The dribbler of a soccer robot rocks 4° back on a 3 mm pivot pin, and this piece carries its right end; with the pivot as datum, x forward and y outward from the robot's middle, the base plate is at z = −23 and has M3 countersunk holes at (−1.5, 38) and (13.5, 35.5), whose screws reach 5 mm above it. Between y = 35.5 and 40.5 hangs the dribbler's cheek, whose sole at z = −16 must find a stop for its toe at x = 14 to 18 and for its heel behind the pivot, while a scoop arm ending at y = 30.3 turns on the same pin and needs a 3 mm stop pin at (−2.3, −8.7). A sensor cap outside the cheek starts at x = 12.8, a wheel mount leaves room back to x = −7.5, the screw heads on the turning wheel leave room forward only to x = 5.8 at y = 44.2, a hard pass loads the pivot with about 1.2 kN upwards, and eight are made a year.

Two lugs hold the pin on both sides of the cheek, so it is in double shear: 1,200 / 2 / 7.1 = 85 MPa. I mill the piece from a block of 7075.

The slot is 5.4 mm wide, 0.2 mm a side for the cheek. The inner lug is 4.8 mm thick and the outer 3.5 mm. The outer one carries 600 N on 8 × 3.5 mm beside the hole, or 21 MPa.

The slot's floor is the stop for toe and heel, so its height under the pivot is held to ±0.05 mm. Below it 7 mm of metal is tapped M3 right through, and the screws end 2 mm short of the cheek.

Both pin holes are 2.98 mm for a press fit. Ahead of the lugs only the low toe runs on to x = 18, and its outer side is cut back to y = 40.3 to clear the sensor cap.

The part in CadQuery (millimetres):

```python
"""Right fork. Origin: the pivot's axis, in the robot's middle plane; x is forward and z up, and outward is -y, so the brief's y values are negative here."""

from math import cos, radians, sin
import cadquery as cq

PRESS = 0.02
BASE_Z = 2
BASE_T = 3
DECK_Z = BASE_Z + BASE_T
PIVOT_Z = 28
PIVOT_D = 3
CHEEK_Y = 35.5
CHEEK_T = 5
CHEEK_FOOT = 16
FORK_Y, FORK_X, FORK_TOP, FORK_TOE, FORK_PLAY = (30.5, 44.2), (-6, 5), 7, 18, 0.2
FORK_SCREWS = ((-1.5, 38), (13.5, 35.5))
STOP_PIN_R = 9
STOP_PIN_ANGLE = 255
STOP_PIN = tuple(STOP_PIN_R * f(radians(STOP_PIN_ANGLE)) for f in (cos, sin))
CHEEK_OUT = CHEEK_Y + CHEEK_T
FORK_SOLE = DECK_Z - PIVOT_Z

side = -1
middle = side * sum(FORK_Y) / 2

fork = (
    cq.Workplane("XZ", origin=(0, middle, 0))
    .polyline([(FORK_X[0], FORK_SOLE), (FORK_TOE, FORK_SOLE), (FORK_TOE, -CHEEK_FOOT), (FORK_X[1], -CHEEK_FOOT), (FORK_X[1], FORK_TOP), (FORK_X[0], FORK_TOP)])
    .close()
    .pushPoints([(0, 0), STOP_PIN])
    .circle((PIVOT_D - PRESS) / 2)
    .extrude((FORK_Y[1] - FORK_Y[0]) / 2, both=True)
    .edges("|Y and >Z")
    .fillet(3)
    .edges(cq.selectors.NearestToPointSelector((FORK_X[1], middle, -CHEEK_FOOT)))
    .fillet(3.3)
)

cheek_slot = (
    cq.Workplane("XY", origin=(0, side * (CHEEK_Y + CHEEK_T / 2), -CHEEK_FOOT))
    .box(2 * FORK_TOE, CHEEK_T + 2 * FORK_PLAY, 2 * CHEEK_FOOT, centered=(True, True, False))
)

# room for the sensor cap
cap_room = (
    cq.Workplane("XY", origin=(FORK_X[1], side * FORK_Y[1], FORK_SOLE))
    .box(FORK_TOE, 2 * (FORK_Y[1] - CHEEK_OUT + FORK_PLAY), CHEEK_FOOT, centered=(False, True, False))
)

screws = (
    cq.Workplane("XY", origin=(0, 0, FORK_SOLE))
    .pushPoints([(x, side * y) for x, y in FORK_SCREWS])
    .circle(3 / 2)
    .extrude(-CHEEK_FOOT - FORK_SOLE)
)

result = fork.cut(cheek_slot).cut(cap_room).cut(screws)
```
